Every servo we ship comes with one lever, 20,000 a year, that turns the shaft's rotation into a pull on a link.

Heights are from the top of the case, on the output axis. The steel shaft has a 25-tooth spline, 5.98 mm over the tips and 5.3 mm at the roots, its teeth 0.2 mm wide at the tips with 25° flanks, from 0.2 to 4.0 mm up. An M3 thread runs 7 mm down from its end. The lever must sit on it without play, yet come off when the customer wants another.

Links fit 1.5 mm holes. Offer several radii between 13 and 23 mm. Stall torque is 2.78 N·m, which makes 214 N at 13 mm. Nothing may rub on the case. It works outdoors, and a crash should not shatter it.

Fine internal teeth and a stepped hub suit a mould, and PA6-GF30 is stiff enough for the pull and tough enough for knocks.

The socket is 3.5 mm deep and 0.01 mm tight on each flank. An M3 screw through a 1.3 mm web draws it on, so the play is gone but the arm still pulls off. At stall the teeth press with about 2.78 / 0.00286 = 970 N on 25 × 0.265 × 2.6 mm, or 56 MPa. The foot stays 0.5 mm above the case.

Four 1.5 mm holes lie at 13.2 mm and every 3.05 mm beyond, out to 22.35 mm. The blade is 2.5 mm thick and narrows from a 7 mm hub radius to 4 mm at the tip, as the bending moment does. At stall the outer hole takes 2.78 / 0.02235 = 124 N, and the blade sees 124 × 17.5 / 68.6 = 32 MPa at the boss's edge. The worst pin pressure, in the inner hole, is 2.78 / 0.0132 / (1.5 × 2.5) = 56 MPa.

A recess in the raised hub takes the screw's head.

The part in CadQuery (millimetres):

```python
"""Arm, on the output axis; z = 0 is its foot, 0.5 mm above the top of the case."""

import math
import cadquery as cq

DRAFT = 1
LEAD_IN, INSIDE_R = 0.3, 0.4
SPLINE_TEETH, SPLINE_D, SPLINE_LAND, SPLINE_FLANK = 25, 5.98, 0.2, 25  # standard 25T servo spline
GEAR_EDGE = 0.1
ARM_HUB_R, ARM_TIP_R, ARM_FIRST_HOLE, ARM_PITCH, ARM_HOLES, ARM_HOLE_D = 7, 4, 13.2, 3.05, 4, 1.5
ARM_L = ARM_FIRST_HOLE + (ARM_HOLES - 1) * ARM_PITCH
ARM_PAD_X, ARM_PAD_H, ARM_RECESS_D, ARM_SEAT_D = 7.7, 0.8, 8.7, 6.2
ARM_PAD_SLANT, ARM_EDGE = 40, 0.2
ARM_BOSS_D, ARM_BOSS_H, ARM_T, ARM_SOCKET, ARM_WEB, ARM_SCREW_CLEAR = 9.6, 3, 2.5, 3.5, 1.3, 3.2
ARM_SOCKET_BORE = 5.45
ARM_TIP_PLAY = 0.02
ARM_GRIP = 0.01


def level(z):
    return cq.Workplane("XY", origin=(0, 0, z))


def polar(r, angle):
    return r * math.cos(angle), r * math.sin(angle)


def all_round(flank, count):
    """Corners of a toothed outline, from one flank's (radius, half angle) going outward."""
    one = [(r, -a) for r, a in flank] + flank[::-1]
    return [polar(r, a + 2 * math.pi * k / count) for k in range(count) for r, a in one]


def spline(inner_d, outer_d, play=0.0):
    """A straight-sided spline between two diameters, with play on each flank."""
    slant = math.tan(math.radians(SPLINE_FLANK))
    return all_round([(d / 2, (SPLINE_LAND + (SPLINE_D - d) * slant + 2 * play) / d) for d in (inner_d, outer_d)], SPLINE_TEETH)


blade_top, seat = ARM_BOSS_H + ARM_T, ARM_SOCKET + ARM_WEB
top = blade_top + ARM_PAD_H
lean = math.asin((ARM_HUB_R - ARM_TIP_R) / ARM_L)

# Blade, with its upper edge broken
(hx, hy), (tx, ty) = polar(ARM_HUB_R, math.pi / 2 - lean), polar(ARM_TIP_R, math.pi / 2 - lean)
arm = (
    level(ARM_BOSS_H)
    .moveTo(hx, hy)
    .threePointArc((-ARM_HUB_R, 0), (hx, -hy))
    .lineTo(ARM_L + tx, -ty)
    .threePointArc((ARM_L + ARM_TIP_R, 0), (ARM_L + tx, ty))
    .close()
    .extrude(ARM_T)
    .faces(">Z")
    .edges()
    .chamfer(ARM_EDGE)
)

# Raised hub, bevelled all round
pad_r = ARM_HUB_R - ARM_EDGE
px, py = polar(pad_r, math.pi / 2 - lean)
pad_end = py - (ARM_PAD_X - px) * math.tan(lean)
pad = (
    level(blade_top)
    .moveTo(px, py)
    .threePointArc((-pad_r, 0), (px, -py))
    .lineTo(ARM_PAD_X, -pad_end)
    .lineTo(ARM_PAD_X, pad_end)
    .close()
    .extrude(ARM_PAD_H, taper=ARM_PAD_SLANT)
)
arm = arm.union(pad)

# Boss with the spline's socket
boss_foot_r = ARM_BOSS_D / 2 - ARM_BOSS_H * math.tan(math.radians(2 * DRAFT))
arm = (
    arm.union(cq.Workplane(obj=cq.Solid.makeCone(boss_foot_r, ARM_BOSS_D / 2, ARM_BOSS_H)))
    .edges(cq.selectors.NearestToPointSelector((0, 0, ARM_BOSS_H)))
    .fillet(INSIDE_R)
)
socket = (
    level(0)
    .polyline(spline(ARM_SOCKET_BORE, SPLINE_D + 2 * ARM_TIP_PLAY, -ARM_GRIP))
    .close()
    .extrude(ARM_SOCKET)
)
lead_in = cq.Solid.makeCone(SPLINE_D / 2 + GEAR_EDGE, ARM_SOCKET_BORE / 2 - GEAR_EDGE, 2 * LEAD_IN)
arm = arm.cut(socket).cut(cq.Workplane(obj=lead_in))

# Screw recess and linkage holes
recess = cq.Solid.makeCone(ARM_SEAT_D / 2, ARM_RECESS_D / 2, top - seat, pnt=cq.Vector(0, 0, seat))
screw_hole = level(0).circle(ARM_SCREW_CLEAR / 2).extrude(top)
linkage_holes = (
    level(0)
    .pushPoints([(ARM_FIRST_HOLE + k * ARM_PITCH, 0) for k in range(ARM_HOLES)])
    .circle(ARM_HOLE_D / 2)
    .extrude(top)
)
arm = arm.cut(cq.Workplane(obj=recess)).cut(screw_hole).cut(linkage_holes)

result = arm
```
